We need 200 belt pulleys a year for the wrist drive of a robot, to sit on a hollow reducer shaft while a slowly turning 24 mm sleeve with cables passes through the middle. The shaft ends in a Ø38 stub, free over 5.6 mm, with a 25 mm bore and six M3 threads on a 31.5 mm circle; taking its end face as datum, the middle of a 9 mm wide HTD 5M belt runs 0.5 mm beyond it and a fixed plate starts at 12.5 mm. The motor's pulley has 32 teeth and flanges, the ratio is one to one, and the drive peaks at 3.9 N m and 5,500 rpm.

One to one means 32 teeth here too, 49.8 mm over the tips. The belt runs almost level with the shaft's end, so the pulley has to reach back over the stub like a cap: a Ø38 recess 5 mm deep centres it, and a 6 mm web lies against the end face. That makes the rim 11 mm wide for a 9 mm belt. Between recess and tooth roots 3.7 mm of metal is left, ample for 3.9 N m / 25.5 mm = 150 N of belt pull.

Six M3 screws go through the web. Their heads end 13 mm from the axis, just outside the 25 mm bore, and stand 9 mm beyond the shaft's face, clear of the plate.

I leave off flanges, since the motor's pulley guides the belt and a new one must slip on from the side. It is turned from 6061 aluminium for low inertia, the grooves are milled, and hard anodising protects the teeth from wear.

The part in CadQuery (millimetres):

```python
"""Hollow pulley."""

import cadquery as cq

LEAD = 0.6  # lead-in chamfer of seats and spigots
CLEAR = {3: 3.4, 4: 4.5, 5: 5.5, 6: 6.6, 8: 9, 10: 11, 12: 13.5, 16: 18}

# Hollow strain wave unit, size 25: its flange seats on z = 0, the output looks up and the input down
BORE = 25
IN_D = 38
IN_BOLTS = (3, 6, 31.5)  # size, count, pitch circle

PULLEY_TEETH = 32
PULLEY_OD, GROOVE_W, GROOVE_DEPTH = 49.79, 3.3, 2.2  # HTD 5M, 32 teeth
HOLLOW_PULLEY = [
    (BORE / 2, 0),
    (IN_D / 2, 0),
    (IN_D / 2, LEAD - 5),
    (IN_D / 2 + LEAD, -5),
    (PULLEY_OD / 2, -5),
    (PULLEY_OD / 2, 6),
    (BORE / 2, 6),
]

size, count, pcd = IN_BOLTS
groove_start, groove_end = PULLEY_OD / 2 - GROOVE_DEPTH, PULLEY_OD / 2 + 4

belt_grooves = (
    cq.Workplane("XY", origin=(0, 0, -5))
    .polarArray((groove_start + groove_end) / 2, 0, 360, PULLEY_TEETH)
    .slot2D(groove_end - groove_start, GROOVE_W)
    .extrude(11)
)

result = (
    cq.Workplane("XZ")
    .polyline(HOLLOW_PULLEY)
    .close()
    .revolve(360, (0, 0, 0), (0, 1, 0))
    # screw holes
    .faces(">Z")
    .workplane(origin=(0, 0, 6))
    .polarArray(pcd / 2, 0, 360, count)
    .hole(CLEAR[size])
    .cut(belt_grooves)
)
```
